Wet wiping pad of a robot vacuum, carried under a floating plate behind the wheels. It is glued to the plate's underside, and the two are taken off together and washed.

Datum: centre of the round robot, on the floor; y forward; mm.
- The plate's flat underside is 4 above the floor. Its outline is part of a circle of radius 158, cut off straight at y −44, with rounded corners. Ahead of that line the plate slopes upward, to y −39.
- The wheels reach back to y −34 and must not catch the cloth.
- The robot's rim has a radius of 172, and the cloth must stay inside it.
- Springs press plate and cloth down with 3 N in all.
- Water drips in through five holes along y −118, between x −72 and +72, and has to spread from there.
- The hard edge of that underside must never touch the floor.
- One per robot, 60,000 a year, and spares.

Felt soaks up the drips and passes the water sideways, so five holes can wet the whole width. The glue must stand washing, and is kept clear of the holes so that the drips reach the felt. The felt is 4 mm thick, which fills the space between plate and floor.

The outline is the plate's, 2 mm larger all round: radius 160, straight front edge at y −42, corners rounded to 10 mm. That soft margin covers the hard edge of the plate's underside. It still leaves 8 mm to the wheels and 12 mm to the robot's rim.

The pad covers about 27,000 mm², so 3 N gives only about 110 Pa. It wipes lightly and does not scrub, and it hardly slows the robot.

As it is flat and of one thickness, it is cut from sheet with a steel-rule die. Rounded corners leave no points to curl up after washing.

The model, in CadQuery:

```python
"""Mop cloth."""

import math
import cadquery as cq

MOP_FRONT = -42
MOP_R = 160
CLOTH_T = 4


def make_mop_cloth():
    x = math.sqrt(MOP_R**2 - MOP_FRONT**2)
    return (
        cq.Workplane("XY")
        .moveTo(-x, MOP_FRONT)
        .threePointArc((0, -MOP_R), (x, MOP_FRONT))
        .close()
        .extrude(CLOTH_T)
        .edges("|Z")
        .fillet(10)
    )


result = make_mop_cloth()
```
